When a kettle is tipped to pour, up to 90°, its loose lid must not fall off, and there's no hand free to hold it. This hidden part keeps the lid in the neck, whose bore is 123 mm and whose rim is 126 mm outside. With the rim as datum, the neck's bore is straight for 19 mm down. Above, the lid's 1 mm cover has a curved brim, 50 mm in outside radius about a point 36.1 mm from the axis and 39.8 mm below the rim; its edge will be folded round this part's own edge at a radius of 66.5 mm. The lid weighs 0.3 kg and should lift straight out without sticking. It meets steam from drinking water. We'll need 1,000 a year.

A catch would need working by hand, so the depth of the skirt does the holding. At 122.4 mm across it has 0.6 mm of play and lifts out freely. To swing out sideways, its diagonal must pass the 123 mm bore. Any skirt less than 12 mm deep would pass; this one hangs 18.5 mm below the rim, with a diagonal of 123.8 mm, so it cocks and jams. That is to be proved on a tipped kettle.

It is spun from 1 mm copper as a cup and parted from its floor, which gives a seamless ring. At the top it turns out through a 1 mm radius into a flange that follows the underside of the brim. The flange rests on the neck's rim and reaches 66.5 mm, where the cover's edge closes round it. The ring is tinned all over.

The part in FreeCAD (millimetres):

```python
"""Lid skirt, the way up it hangs; z = 0 is the lid's lower edge, 3.5 mm below the neck's rim."""

from math import acos, atan2, cos, degrees, radians, sin, sqrt
import FreeCAD as App
import Part
from FreeCAD import Vector

SHEET = 1  # this ring and the lid's cover
NECK_R, NECK_T = 63, 1.5
LID_R = 68
STEP_R, STEP_Z = 47, 12.5
BRIM_ARC = 50
HEM_R = 1.5 * SHEET
LID_PLAY, SKIRT_DEPTH = 0.6, 15
SKIRT_R = NECK_R - NECK_T - LID_PLAY / 2


def way(angle):
    return Vector(0, cos(radians(angle)), sin(radians(angle)))


def brim_centre():
    """Centre (0, r, z) of the brim's arc, which runs from the lid's step to its hem."""
    hem, step = Vector(0, LID_R - HEM_R, HEM_R), Vector(0, STEP_R, STEP_Z)
    apart, inner = step - hem, BRIM_ARC - HEM_R
    spread = acos((apart.Length**2 + inner**2 - BRIM_ARC**2) / (2 * apart.Length * inner))
    return hem + way(degrees(atan2(apart.z, apart.y) + spread)) * inner


def on_brim(r, inset=0):
    """The point (0, r, z) that lies so far under the outside of the lid's brim."""
    centre = brim_centre()
    return Vector(0, r, centre.z + sqrt((BRIM_ARC - inset) ** 2 - (r - centre.y) ** 2))


def in_hem(inset):
    """The point (0, r, z) where the hem's fold begins, so far under the outside of the brim."""
    centre = brim_centre()
    return centre + (Vector(0, LID_R - HEM_R, HEM_R) - centre).normalize() * (BRIM_ARC - inset)


# The bend between skirt and flange
bend = on_brim(SKIRT_R + SHEET, 3 * SHEET)
out = (bend - brim_centre()).normalize()
lower, upper = bend + out * SHEET, bend + out * (2 * SHEET)
lower_end, upper_end = in_hem(2 * SHEET), in_hem(SHEET)

# Hangs in the neck, and its flange rests on the neck's rim
outer_foot, outer_top = Vector(0, SKIRT_R, -SKIRT_DEPTH), Vector(0, SKIRT_R, bend.z)
inner_foot, inner_top = Vector(0, SKIRT_R - SHEET, -SKIRT_DEPTH), Vector(0, SKIRT_R - SHEET, bend.z)
profile = [
    Part.LineSegment(outer_foot, outer_top),
    Part.Arc(outer_top, bend + way(120) * SHEET, lower),
    Part.Arc(lower, on_brim((lower.y + lower_end.y) / 2, 2 * SHEET), lower_end),
    Part.LineSegment(lower_end, upper_end),
    Part.Arc(upper_end, on_brim((upper.y + upper_end.y) / 2, SHEET), upper),
    Part.Arc(upper, bend + way(120) * (2 * SHEET), inner_top),
    Part.LineSegment(inner_top, inner_foot),
    Part.LineSegment(inner_foot, outer_foot),
]
face = Part.Face(Part.Wire([curve.toShape() for curve in profile]))
result = face.revolve(Vector(0, 0, 0), Vector(0, 0, 1), 360)
Part.show(result)
```
